- Hangs a safety laser scanner in an opening in a robot's nose, so that it can be lifted out from above.
- Datum: the scanner's vertical axis, at the level of the cover's floor round the opening.
- Opening: 76 mm across, 78 mm long, its middle 7 mm behind the axis. The recess round it is 128 mm across.
- Fixing: two M5 screws down through the cover, 55 mm to each side, 10 mm ahead of the axis.
- Scanner: 60 mm square, 0.4 kg, four M4 threads underneath on a 40 mm square. Its beam leaves 76 mm above its base and must run 20 mm above the datum.
- Two 10 mm plugs hang straight down, 35.5 mm behind the axis.
- In view from above. 1,000 a year.

The beam's height fixes the seat: 76 - 20 = 56 mm below the cover's floor. A strip of 2 mm DC01 bent into a hanging U reaches it, with two flanges that rest on the cover under the M5 screws.

Across, the U measures 72 outside, which passes the 76 mm opening with 2 on each side, and 68 inside, which leaves 4 beside the scanner. The flanges end 62.5 from the middle, just inside the recess.

Front and back stay open. The strip is 56 wide, so it ends 28 behind the axis, and the plugs, whose near edge is at 30.5, hang past it. The scanner comes up with its leads attached.

Laser cutting and four bends need no special tool. Black powder coating suits a piece that is seen beside the scanner.

The model, in CadQuery:

```python
"""Scanner cradle. It hangs in the nose's well; its x runs across the robot, its y ahead. z = 0 is the ground; the brief's datum lies at z = 208."""

import cadquery as cq

WELL_Z = 208
SCANNER_X = -399
WELL_SCREW_X = -409
WELL_SCREW_Y = 55
SHEET_T, BEND_R = 2, 2.5
SCANNER_Z, SCANNER_BOLT, CRADLE_Y, CRADLE_W = 152, 20, 36, 56
CLEAR = {2.2: 2.4, 3: 3.4, 4: 4.5, 5: 5.5, 6: 6.6, 8: 9, 10: 11}
SIDES = (-1, 1)

END_X = WELL_SCREW_Y + 7.5
INNER_X = CRADLE_Y - SHEET_T
TOP_Z = WELL_Z + SHEET_T
BOTTOM_Z = SCANNER_Z - SHEET_T

CRADLE_PROFILE = [
    (-END_X, TOP_Z),
    (-INNER_X, TOP_Z),
    (-INNER_X, SCANNER_Z),
    (INNER_X, SCANNER_Z),
    (INNER_X, TOP_Z),
    (END_X, TOP_Z),
    (END_X, WELL_Z),
    (CRADLE_Y, WELL_Z),
    (CRADLE_Y, BOTTOM_Z),
    (-CRADLE_Y, BOTTOM_Z),
    (-CRADLE_Y, WELL_Z),
    (-END_X, WELL_Z),
]


def bends(*levels):
    """Picks the bend edges at the given heights, leaving out the strip's ends."""
    return lambda e: abs(e.Center().x) < CRADLE_Y + 1 and any(abs(e.Center().z - z) < 0.01 for z in levels)


cradle = (
    cq.Workplane("XZ")
    .polyline(CRADLE_PROFILE)
    .close()
    .extrude(CRADLE_W / 2, both=True)
)

# inside and outside of the bends
cradle = cradle.edges("|Y").filter(bends(WELL_Z, SCANNER_Z)).fillet(BEND_R)
cradle = cradle.edges("|Y").filter(bends(TOP_Z, BOTTOM_Z)).fillet(BEND_R + SHEET_T)

# scanner bolts, then well screws
result = (
    cradle
    .copyWorkplane(cq.Workplane("XY", origin=(0, 0, SCANNER_Z)))
    .rarray(2 * SCANNER_BOLT, 2 * SCANNER_BOLT, 2, 2)
    .hole(CLEAR[4], SHEET_T)
    .copyWorkplane(cq.Workplane("XY", origin=(0, 0, TOP_Z)))
    .pushPoints([(side * WELL_SCREW_Y, SCANNER_X - WELL_SCREW_X) for side in SIDES])
    .hole(CLEAR[5], SHEET_T)
)
```
